The turning output of a picking robot's wrist: grippers bolt on below, a gear wheel drives it from above. Heights are from the tool face, upward.

- Gripper: ISO 9409-1-40-4-M6. Its hose and wires need a clear way of 15 mm along the whole axis.
- Lower lip seal, 50 × 58 × 4, from 14 to 18 mm.
- Two 7908 angular-contact bearings, 40 mm bore, from 20 to 44 mm. Their inner rings must be clamped together.
- Gear wheel: 40 mm bore from 44 mm, with an inner floor at 55.2 mm. Three M4 screws and two 4 mm dowels on a 16 mm radius, the screws at 0°, 120° and 240°, the dowels at 60° and 300°.
- Upper lip seal, 22 × 30 × 4, from 68 to 72 mm.
- Load: 350 N in a 5 g lift.
- Wash water. 200 a year.

Stainless 420 resists the washing and can still be hardened where the lower seal runs. The flange is turned and bored through, then ground on its bearing seat and seal tracks, and blackened.

An 18 mm bore gives the hose more than its 15 mm and still leaves a 2 mm wall in the 22 mm neck. The neck ends at 73 mm, just above the upper seal.

The tool end is 49.96 mm across and carries the standard's 25 mm recess, four M6 threads and a 6 mm dowel hole. These holes are blind. The deepest, the M6 core holes, end at 13 mm, so they neither leak past the seal nor weaken its track at 14.

A 45 mm shoulder at 20 mm stops the bearings. Their seat is 40.01 mm. The wheel's seat ends at 55 mm, 0.2 short of the wheel's floor, so the three M4 screws press the wheel on the inner rings and not on the flange.

CAD program (build123d, mm):

```python
"""Tool flange. The tool face lies at z = -122, so a height above that face is z + 122."""

import math
from build123d import *

PITCH = {3: 0.5, 4: 0.7, 5: 0.8, 6: 1, 8: 1.25, 10: 1.5, 12: 1.75, 20: 1.5, 25: 1}  # coarse pitches up to M12, fine ones for M20 and M25
NECK_SEAL = (22, 30, 4)
OUTPUT_BEARING_Z = -102
WHEEL_SCREW_R = 16
WHEEL_SEAT_Z = -67
HOLLOW_D, HOLLOW_TOP = 18, -49  # the gripper's hose and wires pass down the tool's axis
TOOL_Z, TOOL_D, TOOL_T, TOOL_BOLT_R, TOOL_PILOT_D, TOOL_PILOT_L, TOOL_HOLE_L = -122, 50, 19, 20, 25, 6, 10  # ISO 9409-1-40-4-M6
BEARINGS = {"608": (8, 22, 7), "6204": (20, 47, 14), "6205": (25, 52, 15), "6902": (15, 28, 7), "7005": (25, 47, 12), "7908": (40, 62, 12)}
DOWN = (Align.CENTER, Align.CENTER, Align.MAX)


def polar(r, angle):
    return r * math.cos(math.radians(angle)), r * math.sin(math.radians(angle))


def circle_of(r, count, start=0):
    return [polar(r, start + 360 * i / count) for i in range(count)]


def above(z):
    """A face at height z that looks up."""
    return Plane.XY.offset(z)


def below(z):
    """A face at height z that looks down; its y is mirrored."""
    return Plane((0, 0, z), x_dir=(1, 0, 0), z_dir=(0, 0, -1))


def section(points):
    """Half section of a turned shape from (r, z); a third number is the radius of the arc that ends there."""
    with BuildSketch(Plane.XZ) as half:
        with BuildLine():
            for a, b in zip(points, [*points[1:], points[0]]):
                if len(b) > 2:
                    RadiusArc(a[:2], b[:2], b[2])
                else:
                    Line(a[:2], b[:2])
        make_face()
    return half.sketch


def holes(face, points, d, depth):
    with Locations(face), Locations(*points):
        Cylinder(d / 2, depth, align=DOWN, mode=Mode.SUBTRACT)


def tapped(face, points, d, depth):
    """Blind threads, with the core hole three pitches deeper."""
    holes(face, points, d, depth)
    holes(face, points, d - PITCH[d], depth + 3 * PITCH[d])


BEARING_TOP = OUTPUT_BEARING_Z + 2 * BEARINGS["7908"][2]
SPINDLE_R = BEARINGS["7908"][0] / 2
HOLLOW_NECK_R = NECK_SEAL[0] / 2
WHEEL_SCREWS = circle_of(WHEEL_SCREW_R, 3)
WHEEL_DOWELS = [polar(WHEEL_SCREW_R, a) for a in (60, 300)]
TOOL_R, TOOL_TOP = TOOL_D / 2 - 0.02, TOOL_Z + TOOL_T
FLANGE_OUTSIDE = [(TOOL_R - 0.5, TOOL_Z), (TOOL_R, TOOL_Z + 0.5), (TOOL_R, TOOL_TOP - 1.5), (TOOL_R - 0.7, TOOL_TOP), (SPINDLE_R + 2.5, TOOL_TOP), (SPINDLE_R + 2.5, OUTPUT_BEARING_Z),
                  (SPINDLE_R + 0.005, OUTPUT_BEARING_Z), (SPINDLE_R + 0.005, BEARING_TOP - 0.5), (SPINDLE_R - 0.01, BEARING_TOP), (SPINDLE_R - 0.01, WHEEL_SEAT_Z - 0.5), (SPINDLE_R - 0.51, WHEEL_SEAT_Z),
                  (HOLLOW_NECK_R, WHEEL_SEAT_Z), (HOLLOW_NECK_R, HOLLOW_TOP - 1.5), (HOLLOW_NECK_R - 0.6, HOLLOW_TOP)]
FLANGE_INSIDE = [(HOLLOW_D / 2 + 0.5, HOLLOW_TOP), (HOLLOW_D / 2, HOLLOW_TOP - 0.5), (HOLLOW_D / 2, TOOL_Z + TOOL_PILOT_L), (TOOL_PILOT_D / 2, TOOL_Z + TOOL_PILOT_L), (TOOL_PILOT_D / 2, TOOL_Z + 0.5), (TOOL_PILOT_D / 2 + 0.5, TOOL_Z)]
TOOL_BOLTS, TOOL_DOWEL_AT = circle_of(TOOL_BOLT_R, 4, 45), (-TOOL_BOLT_R, 0)

with BuildPart() as flange:
    revolve(section(FLANGE_OUTSIDE + FLANGE_INSIDE), Axis.Z)
    tapped(below(TOOL_Z), TOOL_BOLTS, 6, TOOL_HOLE_L)
    holes(below(TOOL_Z), [TOOL_DOWEL_AT], 6, TOOL_HOLE_L)
    tapped(above(WHEEL_SEAT_Z), WHEEL_SCREWS, 4, 8)
    holes(above(WHEEL_SEAT_Z), WHEEL_DOWELS, 4, 7)

result = flange.part
```
